An optical chip on a round circuit board reads a code disc at the back of a motor. This part holds the board at the right distance from the disc and in the right place. Datum: the housing's rear face, distances rearward, angles from the lead side toward the top.

- Code disc: 18 mm in diameter, rear face at 3.5 mm, turning at 4500 rpm.
- Chip: 0.9 mm high on the board's front; it reads best 1.1 mm from the disc.
- Board: 29 mm in diameter, 1.2 mm thick.
- Three M2 x 10 screws pass through board and part into the housing, 24 mm circle, at 60°, 180° and 300°.
- Locating holes in the housing: 1.6 mm, 1.5 mm deep, radius 13.75 mm, at 90° and 210°. The board has 1.5 mm slots at the same places.
- A gasket with a 30.4 mm hole surrounds it.

90 °C; 30,000 a year.

Height is the size that counts: 3.5 + 1.1 + 0.9 = 5.5 mm from housing to board. A ring standing on its edge gives that distance all round and shields the disc from loose wires. It is 29 mm outside, like the board, which leaves 0.7 mm to the gasket.

PBT-GF30 holds its height at 90 °C and takes up little water. Walls of about 1.6 mm and 0.5° of draft suit a simple mould that opens at the foot.

Three 4.6 mm bosses merge into the ring and carry the screws, so their force passes straight through and doesn't bend the board. Their inner edges lie 9.7 mm from the axis and clear the disc by 0.7 mm.

The screw holes have play, so pegs do the locating. Two at the front enter the housing and two at the rear enter the board's slots. Each is 1.2 mm long, short enough not to bottom in the housing.

The model, in OpenSCAD:

```openscad
// Encoder support. z = 0 is the housing's rear face, and rearward is -z; x points to the lead side, y to the top.

$fn = 96;

CLEAR = 2.2; // M2
END_CIRCLE = 24;
SUPPORT_H = 5.5;
SUPPORT_WALL = 1.5;
SUPPORT_BOSS_D = 4.6;
SUPPORT_ANGLE = 60;
PEG_D = 1.5;
PEG_L = 1.2;
PEG_ANGLES = [90, 210];
BOARD_D = 29;
PEG_R = (BOARD_D - SUPPORT_WALL) / 2;
BOARD_SCREWS = [for (k = [0 : 2]) SUPPORT_ANGLE + k * 120];
eps = 0.01;

module polar(radius, angles) {
    for (a = angles)
        rotate([0, 0, a]) translate([radius, 0, 0]) children();
}

// Narrows upward from diameter d at z = 0; below and above lengthen the same cone.
module tapered(d, h, taper = 0.5, below = 0, above = 0) {
    translate([0, 0, -below])
        cylinder(
            h = h + below + above,
            r1 = d / 2 + below * tan(taper),
            r2 = d / 2 - (h + above) * tan(taper)
        );
}

module rearward() {
    mirror([0, 0, 1]) children();
}

module support() {
    difference() {
        union() {
            difference() {
                rearward() tapered(BOARD_D, SUPPORT_H);
                translate([0, 0, -SUPPORT_H])
                    tapered(BOARD_D - 2 * SUPPORT_WALL - 0.2, SUPPORT_H, below = eps, above = eps);
            }
            polar(END_CIRCLE / 2, BOARD_SCREWS)
                rearward() tapered(SUPPORT_BOSS_D, SUPPORT_H);
        }
        polar(END_CIRCLE / 2, BOARD_SCREWS)
            translate([0, 0, -SUPPORT_H])
                tapered(CLEAR + 0.1, SUPPORT_H, below = eps, above = eps);
    }
    polar(PEG_R - 0.01, PEG_ANGLES)
        tapered(PEG_D - 0.02, PEG_L, taper = 1, below = eps);
    polar(PEG_R - 0.07, PEG_ANGLES)
        translate([0, 0, -SUPPORT_H])
            rearward() tapered(PEG_D - 0.1, PEG_L, taper = 1, below = eps);
}

support();
```
